- This beam carries the rail and gear rack on which two robot arms travel sideways above a laboratory deck.
- Datum: x from machine centre, y rearward from the machine's front panel, z from the bench.
- Side frames: inner faces at x = ±640, 5.5 mm holes at (y, z) = (520, 377) and (556, 377).
- Rail, size 20, 1,270 mm long: underside at z = 410, centred on y = 525, M5 screws at x = 0, ±300, ±600.
- Rack, 10 mm wide and 20 mm high: y = 556 to 566, underside at z = 410, M4 threads in its rear face at z = 416 and the same x.
- Room: y = 491 to 579. Gripper fingers swing underneath up to z = 363; outside rail and rack, stay below z = 414 from y = 503 to 547, where the rail's runners pass, and below z = 425 elsewhere.
- Load: the arms put about 120 N on the rail, and each drive pushes the rack with 30 N. Sag under 0.5 mm keeps the tips at height.
- 15 to 32 °C, 300 a year.

Sag decides the section. A closed box 79 mm deep and 40 mm high with 5 mm walls has a second moment of about 266,000 mm⁴. With both arms taken at mid-span, 120 x 1,280³ / (48 x 70,000 x 266,000) = 0.28 mm. Beam, rail and rack weigh 4.7 + 2.8 + 1.9 = 9.4 kg, or 92 N spread along the span, which adds 5 x 92 x 1,280³ / (384 x 70,000 x 266,000) = 0.135 mm. Together that is 0.42 mm, inside the 0.5 mm allowed.

Extruding it in 6063-T6 puts the rail seat, the rack seat and the screw ports in one section, so rail and rack stay parallel without milling. Both stand on the same face at z = 410.

Under the rail a rib thickens the top wall to 9 mm. An M5 screw then has 9 / 0.8 = 11 turns of thread, where the plain wall would give 6.

A 12 mm upstand backs the rack along its whole length, and 4.5 mm holes through it take the rack's screws from behind. A second upstand runs along the front edge. The two ports on the floor are tapped M5 at each end for the side frames.

The part in CadQuery (millimetres):

```python
"""X beam."""

import cadquery as cq

SIDES = (-1, 1)
PITCH = {2: 0.4, 2.5: 0.45, 3: 0.5, 4: 0.7, 5: 0.8, 6: 1, 8: 1, 10: 1, 12: 1}  # M8 to M12 are fine threads
CLEAR = {2: 2.4, 2.5: 2.9, 3: 3.4, 4: 4.5, 5: 5.5}
INNER = 640
X_PORTS = [(520, 377), (556, 377)]
RACK_W = 10
RAIL_Y = 525
RAIL_Z = 410
RAIL_X = (-600, -300, 0, 300, 600)
X_RACK_Y = 561
X_RACK_HOLE = 6


def corners(us, vs):
    return [(us[0], vs[0]), (us[1], vs[0]), (us[1], vs[1]), (us[0], vs[1])]


def hollow_beam(us, vs, wall, ports, ribs=()):
    """An extrusion between the side frames, with M5 threads in the ends of its screw ports."""
    beam = (
        cq.Workplane("YZ")
        .polyline(corners(us, vs)).close()
        .polyline(corners((us[0] + wall, us[1] - wall), (vs[0] + wall, vs[1] - wall))).close()
        .extrude(INNER, both=True)
    )
    for rib in ribs:
        beam = beam.union(cq.Workplane("YZ").polyline(corners(*rib)).close().extrude(INNER, both=True))
    beam = beam.union(cq.Workplane("YZ").pushPoints(ports).circle(5).extrude(INNER, both=True))
    beam = beam.cut(cq.Workplane("YZ").pushPoints(ports).circle((5 - PITCH[5]) / 2).extrude(INNER, both=True))
    for s in SIDES:
        threads = cq.Workplane("YZ", origin=(s * INNER, 0, 0)).pushPoints(ports).circle(5 / 2).extrude(-s * 14)
        beam = beam.cut(threads)
    return beam


seat = X_RACK_Y + RACK_W / 2
beam = hollow_beam((492, seat + 5), (370, RAIL_Z), 5, X_PORTS,
                   [((492, 497), (RAIL_Z, RAIL_Z + 12)), ((seat, seat + 5), (RAIL_Z, RAIL_Z + 12)), ((RAIL_Y - 6, RAIL_Y + 6), (RAIL_Z - 9, RAIL_Z))])

hole_points = [(x, 0) for x in RAIL_X]
rail_holes = (
    cq.Workplane("XY", origin=(0, RAIL_Y, RAIL_Z))
    .pushPoints(hole_points).circle(5 / 2).extrude(-9)
)
rack_holes = (
    cq.Workplane("XZ", origin=(0, seat + 5, RAIL_Z + X_RACK_HOLE))
    .pushPoints(hole_points).circle(CLEAR[4] / 2).extrude(5)
)

result = beam.cut(rail_holes).cut(rack_holes)
```
